A servo motor's power socket stands on top of its rear bracket. This part joins the two and shelters the soldered leads.

Datum: the bracket's milled flat, at the centre of its 18 mm lead window.

- Below: M3 threads at ±28 mm across and ±8 mm along the shaft. The frame starts 18.5 mm forward and stands 0.3 mm above the flat.
- The joint is sealed by an O-ring of 1.5 mm cord round the window.
- A rubber grommet, 18.1 mm outside, passes through into the window. Its 22 mm rim, 1.2 mm thick, rests inside the part, 4 mm above the flat.
- Above: a socket with a 35 mm square flange on a 0.8 mm gasket and M3 screws on a 27 mm square, reaching 5.6 mm in. Its 25.4 mm body and solder cups hang 10 mm below the flange.
- Four 2 mm leads.
- Height up to 27 mm; IP65; 20,000 a year.

The socket's solder cups set the height. At 17 mm they end 2.6 mm above the grommet's rim, which leaves the leads room to come up into them.

I die-cast the box in A380, because most of it can stay as cast: the pocket, the lead hole, the ear holes and even the O-ring groove. Only the two joint faces are milled and four M3 holes tapped, 7.5 mm deep.

The pocket is 30 mm wide with 13.5 mm corner radii. That clears the 25.4 mm socket body and leaves solid corners for the screws. Two ears, 5 mm thick, carry the fixing screws outside the seal.

The body is 39 mm square and reaches over the frame, which is higher than the flat. So only a 64 x 27 mm seat touches the bracket, and the body starts 0.8 mm up. The groove is 1.1 mm deep and squeezes the cord by about a quarter, which allows for a cast surface.

CAD program (CadQuery, mm):

```python
"""Connector box S."""

import math
import cadquery as cq

STOCK = 0.4  # on the machined faces of castings
DRAFT, CORE_DRAFT = 1.5, 3
GROOVE_WIDTH = 2
FACE_GROOVE_DEPTH = 1.1  # the cast and moulded O-ring grooves of box and encoder cover
EAR_LENGTH = 27
EAR_THICK = 5
EAR_PITCH = 16
BOX_WALL, BOX_FLOOR, BOX_CORNER = 2.5, 4, 4.5
BOX_SEAT, BOX_GROOVE, WINDOW = 0.8, 21, 18  # the seat keeps the box clear of the frame; its O-ring; the leads' window
PITCH = {3: 0.5, 4: 0.7, 5: 0.8, 6: 1, 8: 1.25}
CLEARANCE = {3: 3.4, 4: 4.5, 5: 5.5, 6: 6.6, 8: 9}


class SHELL_18:
    flange = 35
    screws = 27


class S:
    shell = SHELL_18
    box = 39
    box_height = 17
    ear_x = 28
    ear_end = 32
    box_screw = 3


def corners(x, y):
    return [(x, y), (-x, y), (-x, -y), (x, -y)]


def lean(depth, angle=DRAFT):
    return depth * math.tan(math.radians(angle))


def rounded(length, width, radius):
    return cq.Sketch().rect(length, width).vertices().fillet(radius)


def upward(z):
    return cq.Workplane("XY", origin=(0, 0, z))


def downward(z):
    return cq.Workplane(cq.Plane(origin=(0, 0, z), xDir=(1, 0, 0), normal=(0, 0, -1)))


def section(points):
    """A round piece, from half its section as radius and z."""
    return cq.Workplane("XZ").polyline(points).close().revolve(360, (0, 0, 0), (0, 1, 0))


def tapped(d, depth):
    """A tapped hole down from z = 0: the thread, and under it the tap drill with its point."""
    drill, floor = tap_drill(d) / 2, -drill_depth(d, depth)
    return section([(0, 0), (d / 2, 0), (d / 2, -depth), (drill, -depth), (drill, floor), (0, floor - lean(drill, 20))])


def tap_drill(d):
    return round(d - PITCH[d] + 0.01, 1)


def drill_depth(d, depth):
    return depth + 2 * PITCH[d]


RECEPTACLE_DEPTH = 7.5


def face_groove(bore, stock=0):
    """An O-ring's groove in a face at z = 0, with draft."""
    inner, outer, draft = bore / 2, bore / 2 + GROOVE_WIDTH, lean(FACE_GROOVE_DEPTH + stock, CORE_DRAFT)
    return section([(inner - draft, -stock), (outer + draft, -stock), (outer, FACE_GROOVE_DEPTH), (inner, FACE_GROOVE_DEPTH)])


def box_casting(m):
    """The box as it leaves the die, which parts just above its seat."""
    height, room = m.box_height + STOCK, m.shell.flange - 2 * BOX_WALL
    body = rounded(m.box, m.box, BOX_CORNER + 0.6 * (m.box - m.shell.flange))
    ears = rounded(2 * m.ear_end, EAR_LENGTH, BOX_CORNER)
    pocket = (
        downward(height)
        .placeSketch(rounded(room, room, m.shell.screws / 2))
        .extrude(height - BOX_FLOOR, taper=2)
        .faces("<Z")
        .edges()
        .fillet(1.5)
    )
    window = downward(BOX_FLOOR).circle((WINDOW + 0.8) / 2).extrude(BOX_FLOOR + STOCK, taper=CORE_DRAFT)
    ear_holes = (
        downward(EAR_THICK)
        .pushPoints(corners(m.ear_x, EAR_PITCH / 2))
        .circle((CLEARANCE[m.box_screw] + 0.6) / 2)
        .extrude(EAR_THICK + STOCK, taper=CORE_DRAFT)
    )
    return (
        upward(BOX_SEAT)
        .placeSketch(body)
        .extrude(height - BOX_SEAT, taper=DRAFT)
        .union(upward(BOX_SEAT).placeSketch(ears).extrude(EAR_THICK - BOX_SEAT, taper=CORE_DRAFT))
        .union(downward(BOX_SEAT).placeSketch(ears).extrude(BOX_SEAT + STOCK, taper=CORE_DRAFT))
        .cut(pocket)
        .cut(window)
        .cut(ear_holes)
        .cut(face_groove(BOX_GROOVE, STOCK))
    )


def make_connector_box(m):
    machined = cq.Workplane("XY").box(3 * m.ear_end, 3 * m.ear_end, m.box_height, centered=(True, True, False))
    box = box_casting(m).intersect(machined)
    hole = tapped(3, RECEPTACLE_DEPTH)
    for x, y in corners(m.shell.screws / 2, m.shell.screws / 2):
        box = box.cut(hole.translate((x, y, m.box_height)))
    return box


result = make_connector_box(S)
```
